- Guides a hand-moved scale shelf sideways on a vertical steel bar, one at each edge of the bar.
- The bar is 69.85 mm wide and 12.7 thick, blackened, unlubricated, in a room with paint and wash splashes.
- A front plate and a rear plate, both 101.6 mm wide and centred on the bar, clamp this part between them. Their faces are 17.46 mm apart; the front one stands 2.0 mm off the bar.
- Three M6 screws pass from plate to plate, 43 mm from the bar's centre and 49 mm apart.
- Height available between two pairs of rollers: 129 mm. The rollers take all fore-and-aft load, so this part must not bear on the bar's faces.
- Load: 300 N at the side edge of the scale's pan, 110 mm off centre.
- 120 are needed a year.

Sliding dry on steel by hand calls for a plastic that doesn't swell in a wet room. Acetal suits, and at 120 a year it is sawn from bar and milled; a mould wouldn't pay.

The block is 25.4 x 17.46 x 126 mm and also spaces the two plates. A groove leaves its running face 0.15 mm from the bar's edge. With one on each side, the total play of 0.3 mm lets the shelf tilt 0.3 / 126, or 0.14 degrees.

An off-centre load twists the shelf: 300 x 110 / 126 = 262 N at opposite ends of the pair. The length keeps that force low.

The groove is 13.5 mm wide, so its lips stand 0.4 mm clear of the bar's faces while the rollers bear. Three 6.6 mm holes pass the screws. They let the part shift 0.3 mm either way, twice its gap to the bar, so the gap is set at assembly: a 0.15 mm shim stands at each edge of the bar while the screws are drawn tight.

The model, in CadQuery:

```python
"""Slider gib, as it stands at the bar's right edge: x = 0 is the plates' outer edge, 50.8 mm from the bar's centre, y = 0 the front plate's rear face, z = 0 the gib's mid-height."""

import cadquery as cq

CLEAR = {3: 3.4, 4: 4.5, 5: 5.5, 6: 6.6, 8: 9}  # clearance holes
GUIDE_W = 69.85
GUIDE_T = 12.7
SLIDER_W = 101.6
SLIDER_H = 148
SLIDER_GAP = 2
NOTCH_H = 22
GIB, GIB_T, GIB_L, GIB_PLAY, GIB_LIFT = 25.4, 17.462, SLIDER_H - NOTCH_H, 0.15, 0.4  # they guide sideways; their lips stand clear while the rollers bear
GIB_SCREW_X = 43
GIB_SCREWS_Z = (14, 63, 112)

groove_x = (GUIDE_W - SLIDER_W) / 2 + GIB_PLAY
groove_y0 = SLIDER_GAP - GIB_LIFT
groove_y1 = SLIDER_GAP + GUIDE_T + GIB_LIFT

gib = (
    cq.Workplane("XY")
    .polyline([
        (0, 0),
        (0, GIB_T),
        (-GIB, GIB_T),
        (-GIB, groove_y1),
        (groove_x, groove_y1),
        (groove_x, groove_y0),
        (-GIB, groove_y0),
        (-GIB, 0),
    ])
    .close()
    .extrude(GIB_L / 2, both=True)
    .copyWorkplane(cq.Workplane("XZ"))
    .pushPoints([(GIB_SCREW_X - SLIDER_W / 2, z - GIB_L / 2) for z in GIB_SCREWS_Z])
    .hole(CLEAR[6])
)

result = gib
```
